Design a folding propeller blade for a delivery drone, turning clockwise seen from above; 800 a year. Two blades make a propeller that must lift 95 N at 2,750 rpm and 165 N at 3,650.

Datum: the blade's pivot, 36 mm from the shaft. The tip is 396 mm out. A bush 10 mm across is pressed into the root and turns with it, between two 18 mm washers 10 mm apart. The hub's central block starts 16.5 mm inboard of the pivot.

A 4 mm thick aluminium tang is supplied to go inside the root. It has a 26 mm eye and a tail to 39 mm with four pairs of notches, and a 3 mm hole 15 mm out by which a tool can hold it. At about 92 g the blade pulls outward with 2.6 kN, and the tang must carry most of that to the bush. The moulding shop's thickest wall is 4.5 mm. Expect sun and rain.

A twisted aerofoil in this number suits moulding, and PA6-GF30 gives stiffness when the gate is at the root, so that the fibres lie along the blade. The wall limit shapes the rest. The 10 mm root is a closed box round the tang, with 3 mm of nylon over each face and 2 mm round the eye. Nylon fills every notch, so the blade hangs mainly on the tang's teeth, and little on its own eye. A 5 mm opening in each face is left by the shoulders that hold the tang in the mould.

The root's eye is 30 mm across, which clears the hub by 1.5 mm as it folds. The aerofoil is held to 4.5 mm at its thickest. The chord peaks at 62 mm, 86 mm out, and the pitch falls from 17.5 degrees to 6 at the tip. Camber is 6% from 86 mm outward, to reach the lift. Flutter at full speed needs a spin test.

Each half of the mould shapes 5 mm of the root's sides, which would drag if they were straight, so they lean in 1 degree from the parting line. About 2.5 kN passes from the root into the aerofoil, and glass-filled nylon can start to crack from a sharp corner, so the tongue's end meets the aerofoil in a radius of 1 mm. A radius of 1.5 mm would use up the whole height of the end on its leading side, about 1.6 mm. The radius runs out along the tongue's sides. Their corners stay sharp, but lie within about 17 degrees of the pull, which mostly runs along them; look there for cracks after the spin test.

The model, in CadQuery:

```python
"""Clockwise blade."""

import math
import cadquery as cq

BLADE_ROOT_R = 15
BLADE_ROOT_T = 10
ROOT_DRAFT, ROOT_FILLET = 1, 1  # the sides' lean from the parting line, in degrees; the radius where the tongue's end meets the aerofoil
BLADE_WALL = 4.5  # the thickest that moulds without a sink; the aerofoil is held to it
TANG_T, TANG_COVER, TANG_END, TANG_PIN = 4, 2, 39, (15, 3, 5)
FIR_FROM, FIR_PITCH, FIR_NOTCH, FIR_NECKS, FIR_CORNER = 12, 7, 4, (14, 10, 7, 4), 0.8
BLADE_BUSH = (10, 8)
BLADE_ROWS = [(8, 24, 12, 0, 0, 6), (27, 31, 15, 1, 6, 7), (46, 46, 17, 2.5, 14, 7.6), (66, 61, 18, 4, 17.5, 7.6), (86, 62, 18, 4.5, 17, 7.4),
              (116, 60, 18, 4.5, 15.5, 7), (156, 56, 17.5, 4.5, 13, 6.4), (206, 50, 17, 4.5, 10.5, 5.7), (256, 44, 16, 4.5, 8.7, 4.8),
              (306, 38, 14.5, 4.5, 7.4, 3.9), (346, 33, 13, 4.5, 6.6, 3.1), (371, 30, 12, 4.5, 6.2, 2.6), (386, 28, 11.5, 4.5, 6, 2.2), (396, 22, 7, 4, 6, 1.8)]
BLADE_TAIL, TONGUE_END = 0.8, (36, 3, 7)  # trailing edge; x, y and radius of the root's tongue
BLADE_CAMBER, CAMBER_FROM = 0.06, 86  # 95 N at 2750 rpm to hover with the load, 165 N at 3650 rpm


def chord_point(row, share, above, hand):
    """A point of a blade's section, at that share of the chord behind the leading edge and that far above the chord."""
    x, chord, y, z, pitch, _ = row
    cos, sin = math.cos(math.radians(pitch)), math.sin(math.radians(pitch))
    return cq.Vector(x, hand * (y - share * chord * cos - above * sin), z - share * chord * sin + above * cos)


def aerofoil(row, hand):
    """A cambered NACA four-digit section with a blunt tail, of even thickness where it would be over the greatest wall."""
    camber, turns, points = BLADE_CAMBER * row[1] * min(row[0] / CAMBER_FROM, 1), [k * math.pi / 7 for k in range(-7, 8)], []
    for t in turns:
        u = 1 - math.cos(t / 2)
        half = 5 * (row[5] - 0.3) * (0.2969 * u**0.5 - 0.126 * u - 0.3516 * u**2 + 0.2843 * u**3 - 0.1036 * u**4) + BLADE_TAIL / 2 * u
        points.append(chord_point(row, u, math.copysign(min(half, BLADE_WALL / 2), t) + 4 * camber * u * (1 - u), hand))
    return cq.Wire.assembleEdges([cq.Edge.makeSpline(points, parameters=turns), cq.Edge.makeLine(points[-1], points[0])])


def blade_root(hand, z):
    """The outline of the root at that height from the parting line: an eye and a tongue."""
    x, y, r = TONGUE_END
    inset = abs(z) * math.tan(math.radians(ROOT_DRAFT))
    spot = lambda u, v, radius, turn: cq.Vector(u + (radius - inset) * math.cos(math.radians(turn)), hand * (v + (radius - inset) * math.sin(math.radians(turn))), z)
    eye = [spot(0, 0, BLADE_ROOT_R, turn) for turn in (76.7, 180, 298.8)]
    end = [spot(x, y, r, turn) for turn in (-75.7, 0, 87.2)]
    return cq.Wire.assembleEdges([
        cq.Edge.makeThreePointArc(*eye),
        cq.Edge.makeLine(eye[2], end[0]),
        cq.Edge.makeThreePointArc(*end),
        cq.Edge.makeLine(end[2], eye[0]),
    ])


def on_tongue(x, hand):
    """The point on the root's middle line."""
    return (x, hand * x * TONGUE_END[1] / TONGUE_END[0])


def tang(hand):
    """An eye and a fir tree along the tongue: the nylon fills the notches and hangs on the teeth."""
    x, y, r = TONGUE_END
    eye, taper = BLADE_ROOT_R - TANG_COVER, math.asin((BLADE_ROOT_R - r) / math.hypot(x, y))
    start, flank = eye * math.sin(taper), lambda u: eye / math.cos(taper) - u * math.tan(taper)
    body = (
        cq.Workplane("XY")
        .moveTo(start, -flank(start))
        .lineTo(TANG_END, -flank(TANG_END))
        .lineTo(TANG_END, flank(TANG_END))
        .lineTo(start, flank(start))
        .threePointArc((-eye, 0), (start, -flank(start)))
        .close()
        .extrude(TANG_T / 2, both=True)
    )
    for i, neck in enumerate(FIR_NECKS):
        notches = (
            cq.Workplane("XY")
            .pushPoints([(FIR_FROM + i * FIR_PITCH, side * (neck + eye) / 2) for side in (-1, 1)])
            .slot2D(eye, FIR_NOTCH, 90)
            .extrude(TANG_T, both=True)
        )
        body = body.cut(notches)
    at_corner = lambda p: p.x > start + 1 and abs(p.y) > flank(p.x) - 0.01
    body = body.edges("|Z").filter(lambda e: at_corner(e.Center())).fillet(FIR_CORNER)
    return body.rotate((0, 0, 0), (0, 0, 1), hand * math.degrees(math.atan2(y, x)))


def tang_pin(hand, side):
    """The shoulder with which a half of the mould grips the tang."""
    radius, depth = TANG_PIN[2] / 2, (BLADE_ROOT_T - TANG_T) / 2
    foot = cq.Vector(*on_tongue(TANG_PIN[0], hand), side * BLADE_ROOT_T / 2)
    return cq.Solid.makeCone(radius, radius - depth * math.tan(math.radians(1)), depth, foot, cq.Vector(0, 0, -side))


def blade_skin(hand):
    """Along x from its pivot; with hand -1 it leads toward -y, clockwise seen from above."""
    (x, y, r), half = TONGUE_END, BLADE_ROOT_T / 2
    at_foot = lambda p: math.hypot(p.x - x, p.y - hand * y) < r and abs(p.z) < half - 0.2
    # a post just inside the tongue's end, which carries the radius
    post = cq.Workplane("XY", origin=(x, hand * y, 0)).cylinder(BLADE_ROOT_T - 0.2, r - 0.1)
    root = cq.Solid.makeLoft([blade_root(hand, z) for z in (-half, 0, half)], True)
    return (
        cq.Workplane(obj=cq.Solid.makeLoft([aerofoil(row, hand) for row in BLADE_ROWS]))
        .union(post)
        .edges()
        .filter(lambda e: all(at_foot(e.positionAt(s)) for s in (0, 0.5, 1)))
        .fillet(ROOT_FILLET)
        .union(cq.Workplane(obj=root))
    )


hand = -1

piece = blade_skin(hand).cut(tang(hand))
for side in (-1, 1):
    piece = piece.cut(cq.Workplane(obj=tang_pin(hand, side)))

result = piece.cut(cq.Workplane("XY").circle(BLADE_BUSH[0] / 2).extrude(BLADE_ROOT_T, both=True))
```
